This piece keeps a robot's drive wheel on its hub when the wheel has been unlocked for towing. Eighty a year.

The hub's end face is a ring, 30 mm inside and 60 mm outside, and an M10 cap screw in the shaft's end holds your piece against it. The shaft's end lies 1.3 mm below that face. The wheel turns round the hub on a bronze bush. The steel of the wheel starts at 66 mm diameter, and its outer face lies 0.8 mm below the hub's end. Two lock pins with 16 mm heads stand on a 90 mm circle, and must go in and out by hand with your piece in place. The wheel may push outward with 1 kN while it turns slowly. Expect mud and water.

A flat ring is enough, so it is laser-cut from 4 mm C45 with its hole, and needs no machining.

The outside diameter has a narrow window. It must exceed 66 mm to catch the wheel's steel and not only the bush. The pin heads begin at 45 - 8 = 37 mm radius, so it must stay under 74. At 70 mm it laps the steel by 2 mm all round and clears the heads by 2 mm.

The 10.5 mm hole passes the M10 screw. Its head holds the plate against the wheel's push. Across a diameter, 500 N on each half then acts about 16 mm out from the head's edge: 500 × 16 × 6 / (59.5 × 4²) = 50 MPa on average, which C45 carries easily.

The screw's own grip is the harder load, as the plate bridges the hub's 30 mm bore under a 16 mm head. At an M10's usual 50 N m it pulls with about 25 kN, and half of that on a lever of 4.5 mm gives 12500 × 4.5 × 6 / (59.5 × 4²) = 355 MPa: past C45's yield of about 340, so the plate would dish. Tighten the screw to 10 N m only, and set it with thread lock. It then pulls with about 5 kN, five times the wheel's push, and bends the plate to 71 MPa, or 121 with the push added.

The part in build123d (millimetres):

```python
"""Hub washer."""

from build123d import *

WASHERS = {"Washer M5": (5.3, 10, 1), "Washer M8": (8.4, 16, 1.6), "Washer M10": (10.5, 20, 2), "Washer M16": (17, 30, 3), "Washer M20": (21, 37, 3), "Reel spring": (10.2, 20, 0.8),
           "Link washer": (8.4, 16, 1.6), "Large washer M5": (5.3, 20, 1.2), "Large washer M8": (8.4, 24, 2), "Large washer M10": (10.5, 30, 2.5), "End washer": (10.5, 42, 4),
           "Hub washer": (10.5, 70, 4), "Worm shim": (15, 21, 0.5), "Piston shim": (14, 20, 0.5)}  # bore, outside, thickness
UP = (Align.CENTER, Align.CENTER, Align.MIN)


def make_ring(bore, d, t):
    with BuildPart() as part:
        Cylinder(d / 2, t, align=UP)
        Hole(bore / 2)
    return part.part


bore, d, t = WASHERS["Hub washer"]

result = make_ring(bore, d, t)
```
